This is the open half of the gear case that drives a floor robot's main brush. The origin is the brush axis on the mounting face; z points into the case, in mm.

At z 0 it lies on a plate with a notch of radius 11.4 round the axis. 2.2 mm screws come through that plate at (−8, 31.5) and (32, 7.5). A 6800 bearing (10 × 19 × 5) sits on the axis from z −4.2 to 0.8; its gear, 16 across, ends at z 9.7. The motor's face also lies on z 0, at (27, 27): boss 6.1, two M2.5 screws 17 apart.

Two gears, 24.8 across, turn on 2 × 10 pins starting at z 0.9: one at (3.3, 18.9) from z 5.7 to 9.7, one at (18.0, 14.6) from z 2.2 to 9.8. A flat cover shuts the case and holds the pins' far ends. Peak torque is 0.25 N m. Keep grease in and dust out. 60,000 a year.

Bearing seat, pin bosses and motor face must keep their distances, so one moulding holds them all. ABS shrinks little and is stiff enough: the peak torque, taken between two screws 46.6 mm apart, loads each with only 250/46.6 = 5.4 N.

The case is a tray with a floor and wall of 1.8 mm, drawn closely round the gears. It is 10.1 mm high, just over the tallest gear. A step 1.2 mm deep inside the rim takes a lip of the cover, and this lapped joint keeps the grease in.

The bearing's cup stands out through the plate's notch. It is 11.26 mm in radius at z 0, which leaves 0.14 mm of room in the notch of 11.4. With a wall 0.15 mm thicker it would be 11.41, and moulding scatter could keep the case off the plate. Eight small ribs, each flattened by about 0.1 mm, grip the bearing despite moulding scatter, and an inner shoulder stops it.

The pins stand in blind holes. Bosses round them end 0.1 mm under each gear and so set its height. Five ears outside the wall take screws: two for the plate, three for the cover. The plate's two screws enter at z 0, so their holes are blind, 6 mm deep from z 0, with the lead-in there. A lead-in at z 10.1, as the cover's holes have, would leave the hole at (32, 7.5) only 0.1 mm of wall beside the rim's step.

The model, in FreeCAD:

```python
"""Roller case."""

import FreeCAD as App
import Part
from FreeCAD import Vector
from math import acos, atan2, cos, degrees, dist, radians, sin, tan

SLIGHT = 0.6
THIN = 1.8
CRUSH = 0.1  # a bearing flattens each rib of its seat by so much
SMALL = 2.2  # thread-forming screws
PILOT = {SMALL: 1.75}
SIDES = (1, -1)  # the two sides of a line
MODULE = 0.6
PINION = 11
WHEEL = 40
SOCKET = 24
PIN_D = 2
STAGE = MODULE * (PINION + WHEEL) / 2
LEVELS = (2.2, 5.7, 9.2)
BEARING_Z = -4.2
MOTOR_END_R = 14
MOTOR_HOLES = 17
ROLLER_CASE_H = 10.1
ROLLER_MOTOR = (27, 27)
IDLER_ANGLE = 80
ROLLER_MOUNTS, ROLLER_EARS = [(-8, 31.5), (32, 7.5)], [(-13.8, 10), (15.5, -6.5), (13.8, 39.6)]


def polar(r, angle, centre=(0, 0)):
    return centre[0] + r * cos(radians(angle)), centre[1] + r * sin(radians(angle))


def heading(a, b):
    return degrees(atan2(b[1] - a[1], b[0] - a[0]))


def hull(circles, z):
    """The outline of a band round circles (centre, radius), given anticlockwise."""
    pairs = list(zip(circles, circles[1:] + circles[:1]))
    normals = [heading(a, b) - degrees(acos((ra - rb) / dist(a, b))) for (a, ra), (b, rb) in pairs]
    edges = []
    for ((a, ra), (b, rb)), before, after in zip(pairs, normals[-1:] + normals, normals):
        start = Vector(*polar(ra, before, a), z)
        middle = Vector(*polar(ra, before + (after - before) % 360 / 2, a), z)
        end = Vector(*polar(ra, after, a), z)
        edges.append(Part.Arc(start, middle, end).toShape())
        edges.append(Part.LineSegment(end, Vector(*polar(rb, after, b), z)).toShape())
    return Part.Wire(edges)


def block(outline, grow, z0, z1, draft):
    """An outline extruded from height z0 to z1, narrowing on the way by the draft."""
    taper = abs(z1 - z0) * tan(radians(draft))
    return Part.makeLoft([outline(grow, z0), outline(grow - taper, z1)], True, True)


def ear(at, way, width, reach):
    """A round end at a screw, tied to what lies that way."""
    def outline(grow, z):
        r, x = width / 2 + grow, reach + grow
        a, b, c, d = Vector(0, -r, z), Vector(x, -r, z), Vector(x, r, z), Vector(0, r, z)
        return Part.Wire([
            Part.LineSegment(a, b).toShape(),
            Part.LineSegment(b, c).toShape(),
            Part.LineSegment(c, d).toShape(),
            Part.Arc(d, Vector(-r, 0, z), a).toShape(),
        ])

    solid = block(outline, 0, ROLLER_CASE_H, 0, SLIGHT)
    solid.Placement = App.Placement(Vector(*at, 0), App.Rotation(Vector(0, 0, 1), way))
    return solid


def turned(*profile):
    """A profile of (radius, height) revolved about the Z axis."""
    points = [Vector(r, 0, z) for r, z in profile]
    solid = Part.Face(Part.makePolygon(points + points[:1])).revolve(Vector(0, 0, 0), Vector(0, 0, 1), 360)
    solid.rotate(Vector(0, 0, 0), Vector(0, 0, 1), -100)
    return solid


def pilots(points, mouth, end, screw):
    r, way, taper = PILOT[screw] / 2, 1 if end > mouth else -1, 0.005 * abs(end - mouth)
    hole = turned((0, mouth), (r + 0.3, mouth), (r + taper, mouth + 0.3 * way), (r - taper, end), (0, end))
    return [hole.translated(Vector(*p, 0)) for p in points]


def holes(d, points, z0, z1):
    return [Part.makeCylinder(d / 2, z1 - z0, Vector(*p, z0)) for p in points]


def crush_ribs(bearing_d, seat, lead_in, crush=CRUSH):
    """Eight round ribs in a bearing's seat, from its shoulder up to their lead-in."""
    rib = turned((0, seat), (0.62, seat), (0.58, lead_in), (0.2, lead_in + 1), (0, lead_in + 1))
    return [rib.translated(Vector(*polar(bearing_d / 2 - crush + 0.6, 45 * k + 15), 0)) for k in range(8)]


def roller_train():
    """Socket gear, idler, compound gear, motor."""
    idler = polar(MODULE * (SOCKET + WHEEL) / 2, IDLER_ANGLE)
    spread = degrees(acos(dist(idler, ROLLER_MOTOR) / 2 / STAGE))
    return [(0, 0), idler, polar(STAGE, heading(idler, ROLLER_MOTOR) - spread, idler), ROLLER_MOTOR]


def roller_outline(grow, z):
    out, idler, first, motor = roller_train()
    return hull([(out, 12.2 + grow), (first, 15.2 + grow), (motor, MOTOR_END_R + grow), (idler, 15.2 + grow)], z)


def motor_screws(motor, gear_centre):
    return [polar(MOTOR_HOLES / 2, heading(motor, gear_centre) + s * 90, motor) for s in SIDES]


def gear_tray(outline, height, ears, bearing_d, pins):
    """The open half of a gear case: wall with a lapped rim, ears, bearing seat and pin bosses."""
    r = bearing_d / 2 + 0.06
    tray = block(outline, 0, height, 0, SLIGHT).multiFuse(ears).removeSplitter()
    cavity = block(outline, -THIN, height, THIN, 1.5)
    cavity = cavity.makeFillet(THIN / 2, [e for e in cavity.Edges if e.CenterOfMass.z < THIN + 0.01])
    tray = tray.cut(cavity)
    tray = tray.cut(block(outline, -0.85, height, height - 1.2, 2))
    # no radius at the seat's root: it would foul the plate's notch
    seat = turned((0, BEARING_Z - 1.2), (r + 1.35, BEARING_Z - 1.2), (r + 1.55, BEARING_Z - 0.9), (r + 1.7, 0), (0, 0))  # 0.14 clear of the plate's notch
    tray = tray.fuse(seat).removeSplitter()
    tray = tray.cut(turned(
        (0, BEARING_Z - 1.2), (r - 1.2, BEARING_Z - 1.2), (r - 1.3, BEARING_Z), (r, BEARING_Z),
        (r + 0.06, BEARING_Z + 5), (r + 0.4, THIN), (r + 0.42, THIN + 1), (0, THIN + 1),
    ))
    tray = tray.multiFuse(crush_ribs(bearing_d, BEARING_Z, BEARING_Z + 4)).removeSplitter()
    for at, bottom, start in pins:
        tray = tray.fuse(Part.makeCone(2.3, 2.25, bottom - 0.1 - THIN, Vector(*at, THIN))).removeSplitter()
        tray = tray.cut(holes(PIN_D + 0.03, [at], start - 0.03, height))
    return tray


def motor_holes(train, z):
    return holes(6.3, [train[3]], z, z + THIN) + holes(2.7, motor_screws(train[3], train[2]), z, z + THIN)


train = roller_train()
ROLLER_PINS = [(train[1], LEVELS[1], 0.9), (train[2], LEVELS[0], 0.9)]

case_ears = [ear(at, heading(at, (12, 17)), 5.2, 3.2) for at in ROLLER_EARS + ROLLER_MOUNTS]
case = gear_tray(roller_outline, ROLLER_CASE_H, case_ears, 19, ROLLER_PINS)
case = case.cut(pilots(ROLLER_EARS, ROLLER_CASE_H, 0, SMALL))
case = case.cut(pilots(ROLLER_MOUNTS, 0, 6, SMALL))  # blind: these screws come through the plate
case = case.cut(motor_holes(train, 0))

result = case.removeSplitter()
Part.show(result)
```
